An upright frame across the stern of a small submersible ties two battery pods, two thrusters and two floats to the chassis. Two are needed a year, for sea water.

Datum: x from the centre line, both sides alike; z from the ground; mm.
- Rails: aluminium, 60 wide, centred at x 160, z 12 to 152. The frame is joined to them.
- Pods: 360 across, axes at (520, 215). An outer half clamp holds each, by M10 screws at z 24 and 406. On the crane each pod puts 3.6 kN here.
- Thruster cradles: flat backs at x 422, M8 at z 552 and 608. Thrust 350 N, fore or aft, at (490, 580).
- Floats behind: M8 at (410, 830), (410, 1000), (470, 915). Each lifts up to 300 N, 270 aft.
- Rubber mounts: M8 at x 150, standing on z 235. Above them, 200 each side of centre stays free.
- Tie rods M8: (225, 85), (320, 50). Hose bundle, 40 across: (215, 190).
- Two zinc discs, M8, anywhere exposed.

All these neighbours meet one upright plane, so a single flat plate can hold them. I cut it from 20 mm 6061-T6, which welds to the aluminium rails. The thickness lets the edges take threads directly: M10 for the pod clamps, with 5 mm of metal each side, and M8 for cradles and mounts.

Each pod lies in a half-round seat. The plate stops 2 mm short of the pod's centre, so that the clamp can close. Over the rails the plate is cut down to z 235, which makes the seat for the mounts and leaves the middle open. Outboard, two horns rise to z 1,050 for the floats.

Fore and aft, bending is worst in the 85 mm between pod seat and inner edge. Thrust and float lift bend it fore and aft with 350 × 315 + 300 × 270 = 191,000 N mm. Over 85 × 20² / 6 that is 34 MPa. On the crane the pods bend the 83 mm bridge over the rails harder, with 3,600 × (520 − 160) = 1,296,000 N mm. Over 20 × 83² / 6 that is 56 MPa, and about 76 MPa where the mounts' threads weaken it. Even beside a weld, 6061-T6 yields only at about 105 MPa, so the bridge holds. Wide radii ease the inner corners. Hoses pass in 44 mm holes, and the zinc discs sit at (378, 450).

The part in FreeCAD (millimetres):

```python
"""Aft saddle, drawn lying flat: y here is the brief's z, and z here runs through the thickness, from mid-plate toward the bow."""

import math

import FreeCAD as App
import Part
from FreeCAD import Vector


def shifted(points, by):
    return [(x + by[0], y + by[1]) for x, y in points]


def mirrored(points):
    return [(side * x, y) for x, y in points for side in SIDES]


def on(z, points):
    """Mouths of holes on a face that looks up."""
    return [(Vector(x, y, z), Z) for x, y in points]


X = Vector(1, 0, 0)
Y = Vector(0, 1, 0)
Z = Vector(0, 0, 1)
SIDES = (1, -1)  # port, starboard
PITCH = {3: 0.5, 4: 0.7, 5: 0.8, 6: 1.0, 8: 1.25, 10: 1.5, 16: 1.5, 20: 1.5}  # M16 and M20 are fine, for connectors and valves
CLEAR = {3: 3.4, 4: 4.5, 5: 5.5, 6: 6.6, 8: 9, 10: 11}
WELD_GAP = 0.1
SPLIT = 2
RAIL_X = 160
RAIL_W = 60
RAIL_H = 140
SHOE_T = 12
RAIL_TOP = SHOE_T + RAIL_H
SADDLE_T = 20
SADDLE_WAIST = 235
EAR = 191
HOSE_WAY, HOSE_WAY_R = (215, 190), 22
BOBBIN_X = 150
POD_X = 520
POD_Z = 215
POD_R = 180
BILGE_RODS = [(225, 85), (320, 50)]
STERN_AT = (330, 915)
STERN_POTS = [(80, -85), (80, 85), (140, 0)]
SADDLE_ANODE = (378, 450)
CRADLE_H = 68
CRADLE_HALF = 76
CRADLE_BOLT = 28
MAIN_X = 490
MAIN_Z = 580


def outline(*points):
    """A face in XY through (x, y) or (x, y, corner radius)."""
    spots = [Vector(p[0], p[1], 0) for p in points]
    corners = []
    for i, (p, spot) in enumerate(zip(points, spots)):
        if len(p) == 2:
            corners.append([spot])
            continue
        radius = p[2]
        back = (spots[i - 1] - spot).normalize()
        ahead = (spots[(i + 1) % len(spots)] - spot).normalize()
        inward = (back + ahead).normalize()
        half = back.getAngle(ahead) / 2
        reach = radius / math.tan(half)
        corners.append([spot + back * reach, spot + inward * (radius / math.sin(half) - radius), spot + ahead * reach])
    edges = []
    for corner, following in zip(corners, corners[1:] + corners[:1]):
        if len(corner) == 3:
            edges.append(Part.Arc(*corner).toShape())
        edges.append(Part.LineSegment(corner[-1], following[0]).toShape())
    return Part.Face(Part.Wire(edges))


def both_sides(*points):
    """An outline from its right half."""
    return outline(*points, *[(-p[0], *p[1:]) for p in points[::-1]])


def holes(diameter, mouths, depth):
    """Round bars that run down from 1 above each mouth, a point and the way out of the hole."""
    return [Part.makeCylinder(diameter / 2, depth + 1, point + out, out * -1) for point, out in mouths]


def tapped(size, mouths, depth):
    """Blind threads, drilled three pitches deeper."""
    return holes(size, mouths, depth) + holes(round(size - PITCH[size] + 0.01, 1), mouths, depth + 3 * PITCH[size])


split_x, notch = POD_X - SPLIT, RAIL_X + RAIL_W / 2 + WELD_GAP
face, top = MAIN_X - CRADLE_H, MAIN_Z + CRADLE_HALF + 20
head = [(face, top, 30), (530, 745, 30), (530, 830, 60), (465, 1050, 25), (405, 1050, 25), (335, 830, 100)]
top_edge = [(face, POD_Z + EAR + 34, 15), *head, (335, 440, 200), (235, SADDLE_WAIST, 40)]
float_screws = shifted(STERN_POTS, STERN_AT)

profile = both_sides((notch, RAIL_TOP), (notch, SHOE_T), (split_x, SHOE_T), (split_x, POD_Z + EAR + 19), *top_edge)
profile.translate(Vector(0, 0, -SADDLE_T / 2))
plate = profile.extrude(Vector(0, 0, SADDLE_T))

through = SADDLE_T + 1
cuts = holes(2 * POD_R, on(SADDLE_T / 2, mirrored([(POD_X, POD_Z)])), through)
cuts += holes(2 * HOSE_WAY_R, on(SADDLE_T / 2, mirrored([HOSE_WAY])), through)
cuts += holes(CLEAR[8], on(SADDLE_T / 2, mirrored(BILGE_RODS)), through)
cuts += tapped(10, [(Vector(side * split_x, POD_Z + rise * EAR, 0), X * side) for side in SIDES for rise in SIDES], 26)
cuts += tapped(8, [(Vector(side * face, MAIN_Z + rise * CRADLE_BOLT, 0), X * side) for side in SIDES for rise in SIDES], 18)
cuts += holes(8, on(SADDLE_T / 2, mirrored([SADDLE_ANODE])), through)
cuts += holes(CLEAR[8], on(SADDLE_T / 2, mirrored(float_screws)), through)
cuts += tapped(8, [(Vector(side * BOBBIN_X, SADDLE_WAIST, 0), Y) for side in SIDES], 18)

result = plate.cut(cuts).removeSplitter()
Part.show(result)
```
